- The link between a release arm inside a mechanism box and a pull ring below it, worked by hook stick from the ground.
- Datum: the arm's shoulder screw, Ø7 with 3 mm under its head. The rod hangs straight down from it.
- The box's floor, 2 mm thick, has its underside 67 mm below the datum. The rod passes a slot of 18.8 × 3.3 mm in it, and should fill that slot well enough to keep a 1 mm wire out.
- Ring: 3.5 mm wire on a 52 mm circle, hanging free under the floor.
- Stroke: 7 mm down. Someone may pull with 250 N.
- The lower end is out in the rain.
- 800 a year.

The slot more or less draws the section: a strip 18 mm wide and 2.5 mm thick leaves 0.4 mm on every side. It also turns freely under the 3 mm shoulder. I cut it by laser from mild steel, tumble it, and zinc-plate it for the rain.

The upper hole is 7.2 mm, loose on the screw, so that the strip can follow the arm's small arc. The lower hole is 11 mm, in which the 3.5 mm ring swings to any side and offers itself to the hook.

With 86 mm between the holes, the lower one lies 19 mm under the floor. Its upper edge then has 13.5 mm of air, so the ring hangs clear of the sheet.

Strength is no issue. Beside the lower hole 7 × 2.5 mm remain, and 250 N makes 14 MPa there. Both ends are fully rounded, so nothing catches when the rod is lowered through the slot from inside the box.

CAD program (build123d, mm):

```python
"""Closing rod. The origin is the middle of the upper hole, on the face toward the arm; +x points down as it hangs."""

from math import acos, atan2, cos, degrees, dist, radians, sin
from build123d import *

def polar(radius, angle, centre=(0, 0)):
    return centre[0] + radius * cos(radians(angle)), centre[1] + radius * sin(radians(angle))


def heading(a, b):
    return degrees(atan2(b[1] - a[1], b[0] - a[0]))


STRIP_T = 2.5
LINK_EYE = 7.2
CLOSE_ROD_L = 86
ROD_W = 18
ROD_EYE = 11


def arm(a, radius_a, b, radius_b):
    """Adds two round ends and the web between them to the open sketch."""
    way, spread = heading(a, b), degrees(acos((radius_a - radius_b) / dist(a, b)))
    with BuildLine() as rim:
        ThreePointArc(*[polar(radius_b, way + k * spread, b) for k in (-1, 0, 1)])
        Line(polar(radius_b, way + spread, b), polar(radius_a, way + spread, a))
        ThreePointArc(*[polar(radius_a, way + turn, a) for turn in (spread, 180, -spread)])
        Line(polar(radius_a, way - spread, a), polar(radius_b, way - spread, b))
    make_face(rim.edges())


def pierce(diameter, *places):
    """Cuts round holes in the open sketch, at its origin if no place is given."""
    with Locations(*(places or [(0, 0)])):
        Circle(diameter / 2, mode=Mode.SUBTRACT)


length = CLOSE_ROD_L

with BuildPart() as rod:
    with BuildSketch():
        arm((0, 0), ROD_W / 2, (length, 0), ROD_W / 2)
        pierce(LINK_EYE)
        pierce(ROD_EYE, (length, 0))
    extrude(amount=STRIP_T)

result = rod.part
```
